Input shaft of a 55 kW reduction gearbox.

- Turns at 1480 rpm with 355 Nm, either way. Tooth forces are 7.8 kN tangential, 3.0 kN separating and 2.4 kN axial.
- Datum: outer face of the inboard bearing, z = 0.
- Inboard bearing 45 x 100 x 25, from z = 0 to 25. Outboard bearing 50 x 110 x 27, from 90.7 to 117.7, fitted over the coupling end. Both inner rings are pressed on and need a shoulder towards the teeth.
- Mating wheel: 43 teeth, module 3, pressure angle 20°, right-hand helix 17.11°, 40 mm wide, centred on z = 53.5, axis 113 mm away. Ratio 1.483. Total backlash about 0.3 mm, shared equally.
- Lip seal for a 50 mm shaft, from z = 124 to 132.
- Coupling: 40 mm bore from z = 143 to 223, 43 mm over a 12 x 8 x 70 key, M16 bolt in the shaft's end.
- Room between the bearings: 60 mm radius.
- 3,000 a year.

At a ratio of 1.483 the 43-tooth wheel needs 29 teeth here, left-handed. I make teeth and shaft in one piece of 16MnCr5: drop forged, turned, hobbed, carburised, ground on the journals and honed on the flanks. The end thread stays soft.

The teeth are 45 mm wide, so the wheel's 40 mm face stays covered through the end float. The collars beside them are 56 and 62 mm, below the 83.5 mm root circle, so the hob runs out freely. They also form the bearing shoulders, with a relief 0.3 mm deep for the grinding wheel.

The seal track is 49.9 mm. The outboard bearing slides over it without scoring it and grips only on its own 50 mm journal. A taper at the track's coupling end leads the seal on.

The key slot is 5 mm deep. Where it lies over the M16 thread, the shaft counts as a 35 mm round with a 16 mm bore, at about 44 MPa of nominal torsion.

CAD program (CadQuery, mm):

```python
"""Pinion shaft. Each z here is 9 mm more than in the brief: the inboard bearing's outer face lies at z = 9."""

import math
import cadquery as cq

CENTRES = 113
POINT = 0.18  # length of a 140 degree drill point, in diameters
PUMP_FACE = 87
COVER_SEAT = 40
FRONT_BEARING = (45, 100, 25)  # 6309: bore, outside, width
REAR_BEARING = (50, 110, 27)  # 6310
HOUSING_SEAT, END_FLOAT = 78, 0.3
BOLT_D = 16
MODULE, PRESSURE_ANGLE, PINION_TEETH, WHEEL_TEETH = 3, 20, 29, 43
HELIX = math.degrees(math.acos(MODULE * (PINION_TEETH + WHEEL_TEETH) / (2 * CENTRES)))
BACKLASH = 0.16
MESH_Z = 62.5
PINION_FACE = 45
SHAFT_D, SHAFT_L, SHAFT_END = 40, 80, 232  # input extension, h6
SHAFT_START = PUMP_FACE - HOUSING_SEAT
FRONT_SHOULDER = SHAFT_START + FRONT_BEARING[2]
REAR_SHOULDER = PUMP_FACE + COVER_SEAT - END_FLOAT - REAR_BEARING[2]
JOURNAL_FIT = 0.012  # k6
TRACK_D, TRACK_FROM = 49.9, REAR_SHOULDER + REAR_BEARING[2] + 1  # the seal's track: within 50 h11, and the bearing passes over it freely
FRONT_COLLAR_D, REAR_COLLAR_D, RELIEF_W, RELIEF_DEPTH = 56, 62, 4, 0.3
END_THREAD_L, END_DRILL_D, END_DRILL_L, END_CENTRE_D, CENTRE_D = 32, 14, 40, 20, 6
KEY_W = 12
KEY_H = 8
KEY_L = 70
KEY_SLOT = 5
KEY_Z, SLOT_W, KEY_CORNER = SHAFT_END - SHAFT_L / 2, KEY_W - 0.04, 0.5  # P9 slot


def section(points):
    """A half section in the XZ plane, through points (r, z) or (r, z, corner radius)."""
    outline = [p[:2] for p in points]
    half = cq.Sketch().polygon([*outline, outline[0]])
    for r, z, radius in [p for p in points if len(p) > 2]:
        half = half.reset().vertices(cq.selectors.NearestToPointSelector((r, z, 0))).fillet(radius)
    return cq.Workplane("XZ").placeSketch(half.reset())


def turned(points):
    return section(points).revolve(360, (0, 0, 0), (0, 1, 0))


def blind_hole(d, depth, drill_d, drill_depth):
    """A tapped or reamed hole along +z, with its drill's run-out and point."""
    return turned([(0, 0), (d / 2, 0), (d / 2, depth), (drill_d / 2, depth), (drill_d / 2, drill_depth), (0, drill_depth + POINT * drill_d)])


def pitch_r(teeth):
    return CENTRES * teeth / (PINION_TEETH + WHEEL_TEETH)


def tooth_gaps(teeth, face, helix):
    """The involute gaps of a helical gear, with a tooth on +x in the middle of its face."""
    r, length = pitch_r(teeth), face + 2
    base = r * math.cos(math.atan(math.tan(math.radians(PRESSURE_ANGLE)) / math.cos(math.radians(helix))))
    root, twist = r - 1.25 * MODULE, math.degrees(length * math.tan(math.radians(helix)) / r)
    involute = lambda at: math.tan(math.acos(base / at)) - math.acos(base / at)
    half_gap = lambda at: math.pi / teeth / 2 + BACKLASH / r / 2 + involute(at) - involute(r)
    flank = [(at * math.cos(half_gap(at)), at * math.sin(half_gap(at))) for at in [root + MODULE * k for k in (0.45, 0.6, 0.9, 1.25, 1.8, 2.4)]]
    other = [(x, -y) for x, y in reversed(flank)]
    cutter = (
        cq.Workplane("XY")
        .spline(flank)
        .threePointArc((r + 2 * MODULE, 0), other[0])
        .spline(other)
        .threePointArc((root, 0), flank[0])
        .close()
        .twistExtrude(length, twist)
        .translate((0, 0, MESH_Z - length / 2))
    )
    gaps = [cutter.rotate((0, 0, 0), (0, 0, 1), (k + 0.5) * 360 / teeth - twist / 2).val() for k in range(teeth)]
    return cq.Workplane("XY").newObject(gaps)


def pinion_outline(stock=0.0):
    """The shaft's turned outline, with stock on the faces that are ground and a relief at each of their shoulders."""
    front, rear, track, end = (d / 2 + stock for d in (FRONT_BEARING[0] + JOURNAL_FIT, REAR_BEARING[0] + JOURNAL_FIT, TRACK_D, SHAFT_D))
    tip, z0, z1, step = pitch_r(PINION_TEETH) + MODULE, MESH_Z - PINION_FACE / 2, MESH_Z + PINION_FACE / 2, SHAFT_END - SHAFT_L
    undercut = lambda d, r, z, way: [(r, z + way * (RELIEF_W + 4 * stock)), (d / 2 - RELIEF_DEPTH, z + way * (RELIEF_W - 4 * RELIEF_DEPTH)), (d / 2 - RELIEF_DEPTH, z, 1.2)][::-way]
    return [(front - 1 - stock, SHAFT_START), (front, SHAFT_START + 1 + stock), *undercut(FRONT_BEARING[0], front, FRONT_SHOULDER, -1),
            (FRONT_COLLAR_D / 2, FRONT_SHOULDER), (FRONT_COLLAR_D / 2, z0, 3), (tip - 2, z0), (tip, z0 + 2), (tip, z1 - 2), (tip - 2, z1),
            (REAR_COLLAR_D / 2, z1, 5), (REAR_COLLAR_D / 2, REAR_SHOULDER), *undercut(REAR_BEARING[0], rear, REAR_SHOULDER, 1),
            (rear, TRACK_FROM - 0.5), (track, TRACK_FROM), (track, step - 4 - 2 * stock), (track - stock - 1.8, step),
            *undercut(SHAFT_D, end, step, 1), (end, SHAFT_END - 1 - stock), (end - 1 - stock, SHAFT_END)]


shaft = turned([(0, SHAFT_START), *pinion_outline(), (0, SHAFT_END)])
shaft = shaft.cut(tooth_gaps(PINION_TEETH, PINION_FACE, -HELIX))

key_slot = (
    cq.Workplane("YZ", origin=(SHAFT_D / 2 - KEY_SLOT, 0, KEY_Z))
    .slot2D(KEY_L, SLOT_W, 90)
    .extrude(KEY_H)
    .faces("<X")
    .edges()
    .fillet(KEY_CORNER)
)
shaft = shaft.cut(key_slot)

centre = cq.Solid.makeCone(CENTRE_D / 2, 0, CENTRE_D / 2 / math.tan(math.radians(30)), cq.Vector(0, 0, SHAFT_START), cq.Vector(0, 0, 1))
shaft = shaft.cut(centre)

# tapped centre hole for the coupling's bolt
end_hole = blind_hole(BOLT_D, END_THREAD_L, END_DRILL_D, END_DRILL_L).rotate((0, 0, 0), (1, 0, 0), 180).translate((0, 0, SHAFT_END))
end_centre = cq.Solid.makeCone(END_CENTRE_D / 2, 0, END_CENTRE_D / 2 / math.tan(math.radians(30)), cq.Vector(0, 0, SHAFT_END), cq.Vector(0, 0, -1))
shaft = shaft.cut(end_hole).cut(end_centre)

result = shaft
```
